We need 1,000 beams a year for a small belt-driven axis, no more than 40 mm wide, on which a 90 mm carriage travels 190 mm between 5 mm bumpers on two end blocks. Measured from the underside and centreline, the beam holds two 6 mm hardened shafts at 35.5 mm height, 18 mm either side, open outward to rollers; a 20 mm belt returns through it at 11.7 to 15.3 mm, and belt clamps 24.8 mm wide run along its top, reaching down to 36.5 mm. Each end block takes four M4 screws at (±8.5, 5) and (±7, 27) and two 3 mm dowels at (±15, 5), feet 246 mm apart hang on M5 slot nuts 9.8 mm wide and 4 mm thick with a 6 mm nose, the payload is 100 N, and the belt presses each block on with up to 468 N.

Everything the beam holds runs its full length, so it is an extrusion in 6063-T6, sawn to 290 mm (90 + 190 + 2 × 5), with only the ends machined, then anodised.

Each shaft seat wraps about 210° of its shaft. The opening is 5.8 mm, less than the 6 mm shaft, so the upper lip is rolled closed after the shaft is in and no screws are needed. The program draws the lip closed; the die must leave it 0.3 mm higher, so that the shaft slides in from the end.

The return void is 32 x 11 mm and clears the belt by 2.2 mm below and 5 mm above. The top channel, 26 mm wide with its floor at 34.5 mm, leaves the clamps 0.6 mm each side and 2 mm below. A T-slot with a 6.2 mm mouth takes the foot nuts anywhere along the beam.

Stiffness is ample. Two 2.5 mm strips of the side walls alone, 25 mm high, would sag less than 0.07 mm under 100 N between the feet. The M4 holes are 14 mm deep, and the dowel holes are reamed 2.99 mm for a press fit.

The part in CadQuery (millimetres):

```python
"""Rail."""

import cadquery as cq

RAIL_L, RAIL_W, RAIL_H = 290, 40, 40
SHOULDER_H, SHOULDER_CHAMFER = 25, 1
NECK_W, NECK_H = 29, 29
LIP_W, LIP_H = 37.6, 31
CHANNEL_W, CHANNEL_DEPTH = 26, 5.5
SIDE_GROOVE_H, SIDE_GROOVE_W, SIDE_GROOVE_DEPTH = 2.5, 3, 1.5
SIDE_LINE_H, SIDE_LINE_W, SIDE_LINE_DEPTH = 18, 1.6, 0.3
RETURN_W, RETURN_H, RETURN_AT = 32, 11, 15  # void for the belt's lower run
CORE_W, CORE_H, CORE_AT = 6, 8, 27.5
VOID_R, EDGE_R = 2, 0.4
SLOT_MOUTH, SLOT_W, SLOT_LIP, SLOT_DEPTH = 6.2, 10.5, 1.8, 7.5  # T-slot 6 for M5 nuts
GUIDE_D = 6
GUIDE_Y = 18
GUIDE_H = 35.5
LOWER_PORTS, UPPER_PORTS = [(-8.5, 5), (8.5, 5)], [(-7, 27), (7, 27)]  # M4 block screws
PORTS = LOWER_PORTS + UPPER_PORTS
PORT_DEPTH = 14
DOWELS = [(-15, 5), (15, 5)]
DOWEL_D = 3
DOWEL_DEPTH = 5
DOWEL_PRESS_D = 2.99
BREAK = 0.3
SIDES = (-1, 1)


def mirrored(half):
    """A closed outline from its right half."""
    return half + [(-u, v) for u, v in reversed(half)]


def void(width, height, at):
    """A rounded void along the whole rail."""
    return (
        cq.Workplane("YZ")
        .center(0, at)
        .rect(width, height)
        .extrude(RAIL_L / 2, both=True)
        .edges("|X")
        .fillet(VOID_R)
    )


def rail_profile(lips_open=0):
    """With the upper lips rolled down on the guide shafts, or open as extruded; the seats' floors and backs don't move."""
    side, neck, lip, groove_top = RAIL_W / 2, NECK_W / 2, LIP_W / 2, SIDE_GROOVE_H + SIDE_GROOVE_W
    half = [(SLOT_W / 2, SLOT_DEPTH), (SLOT_W / 2, SLOT_LIP), (SLOT_MOUTH / 2, SLOT_LIP), (SLOT_MOUTH / 2, 0), (side, 0),
            (side, SIDE_GROOVE_H), (side - SIDE_GROOVE_DEPTH, SIDE_GROOVE_H + SIDE_GROOVE_DEPTH),
            (side - SIDE_GROOVE_DEPTH, groove_top), (side, groove_top),
            (side, SIDE_LINE_H - SIDE_LINE_W / 2), (side - SIDE_LINE_DEPTH, SIDE_LINE_H), (side, SIDE_LINE_H + SIDE_LINE_W / 2),
            (side, SHOULDER_H - SHOULDER_CHAMFER), (side - SHOULDER_CHAMFER, SHOULDER_H),
            (neck + SHOULDER_CHAMFER, SHOULDER_H), (neck, SHOULDER_H + SHOULDER_CHAMFER), (neck, NECK_H), (lip, LIP_H),
            (lip, RAIL_H + lips_open), (CHANNEL_W / 2, RAIL_H), (CHANNEL_W / 2, RAIL_H - CHANNEL_DEPTH)]
    square_corners = (0, SLOT_LIP, SLOT_DEPTH, RAIL_H - CHANNEL_DEPTH, RAIL_H, RAIL_H + lips_open)
    body = (
        cq.Workplane("YZ")
        .polyline(mirrored(half))
        .close()
        .extrude(RAIL_L / 2, both=True)
        .edges("|X")
        .filter(lambda e: round(e.Center().z, 3) in square_corners)
        .fillet(EDGE_R)
    )
    seats = cq.Workplane("YZ").pushPoints([(s * GUIDE_Y, GUIDE_H + lips_open / 2) for s in SIDES])
    if lips_open:
        seats = seats.slot2D(lips_open + GUIDE_D, GUIDE_D, 90)
    else:
        seats = seats.circle(GUIDE_D / 2)
    return (
        body.cut(seats.extrude(RAIL_L / 2, both=True))
        .cut(void(RETURN_W, RETURN_H, RETURN_AT))
        .cut(void(CORE_W, CORE_H, CORE_AT))
    )


lips_open = 0

rail = rail_profile(lips_open)
for end in ("<X", ">X"):
    rail = (
        rail.faces(end)
        .workplane(origin=(0, 0, 0))
        .pushPoints(PORTS)
        .hole(4, PORT_DEPTH)
        .faces(end)
        .workplane(origin=(0, 0, 0))
        .pushPoints(DOWELS)
        .cskHole(DOWEL_PRESS_D, DOWEL_D + 2 * BREAK, 90, DOWEL_DEPTH)
    )

result = rail
```
